- Job: the head of a welded floor stand, on which a welding robot's foot is bolted. 4,000 a year.
- Datum: centre of the stand, at the robot's seat.
- Below: a 200 mm square tube with an 8 mm wall, and four upright bars at the middle of its sides that reach 135 mm from the centre. All are welded on.
- Above: a cast foot 300 mm square, hollow underneath within 66 mm of the centre. Four M16 screws on a 260 mm square reach 17 mm below the seat.
- Two 12 × 30 mm dowels, half their length in the foot, at (132, −100) and (−100, 132).
- Load: 1,900 N m tilting and 1,600 N m twisting at peak.
- The seat must be flat after welding. The closed tube needs a vent.

The screws pull little: 1,900 / (2 × 0.184) = 5.2 kN at most, with the arm over a corner. Flatness and thread length set the thickness.

I cut a 300 mm square from 20 mm S235 by laser, weld it, and then face it to 19 mm. The M16 threads go right through, so all 17 mm of screw engage. They lie outside the tube.

Only a frame is faced. A middle island 90 mm square stays 1 mm higher. Its corners are 64 mm from the centre, so it stands inside the foot's hollow. Four 6.6 mm holes in the island hold the plate on the mill before welding, while its edges are broken. For facing, the welded stand is clamped by its floor plate.

The dowel holes are reamed 16 mm deep after welding, so heat cannot move them. A 30 mm hole in the middle vents the tube.

The part in CadQuery (millimetres):

```python
"""Top plate. z = 0 is its underside, in the middle; the robot's seat lies at z = 19."""

import cadquery as cq

CLEAR = {3: 3.4, 4: 4.5, 5: 5.5, 6: 6.6, 8: 9, 10: 11, 16: 18}

PLATE_T = 20
TOP_PLATE_T = PLATE_T - 1  # faced after welding
VENT_D = 30
FOOT_W = 300
FOOT_BOLTS = 260
FOOT_DOWELS, FOOT_DOWEL_D, FOOT_DOWEL_L = [(132, -100), (-100, 132)], 12, 30
ISLAND_W = 90  # left standing inside the robot's seat

# plate, with the robot's seat around the island
plate = (
    cq.Workplane("XY")
    .rect(FOOT_W, FOOT_W)
    .extrude(TOP_PLATE_T)
    .edges("|Z")
    .fillet(8)
    .union(cq.Workplane("XY").rect(ISLAND_W, ISLAND_W).extrude(PLATE_T))
)

# vent and fixture holes
plate = (
    plate.copyWorkplane(cq.Workplane("XY", origin=(0, 0, PLATE_T)))
    .pushPoints([(0, 0)])
    .hole(VENT_D)
    .rarray(56, 56, 2, 2)
    .hole(CLEAR[6])  # hold the plate on the mill before welding; inside the tube
)

# foot screws and dowel holes
plate = (
    plate.copyWorkplane(cq.Workplane("XY", origin=(0, 0, TOP_PLATE_T)))
    .rarray(FOOT_BOLTS, FOOT_BOLTS, 2, 2)
    .hole(16)
    .pushPoints(FOOT_DOWELS)
    .hole(FOOT_DOWEL_D, FOOT_DOWEL_L / 2 + 1)
)

result = plate
```
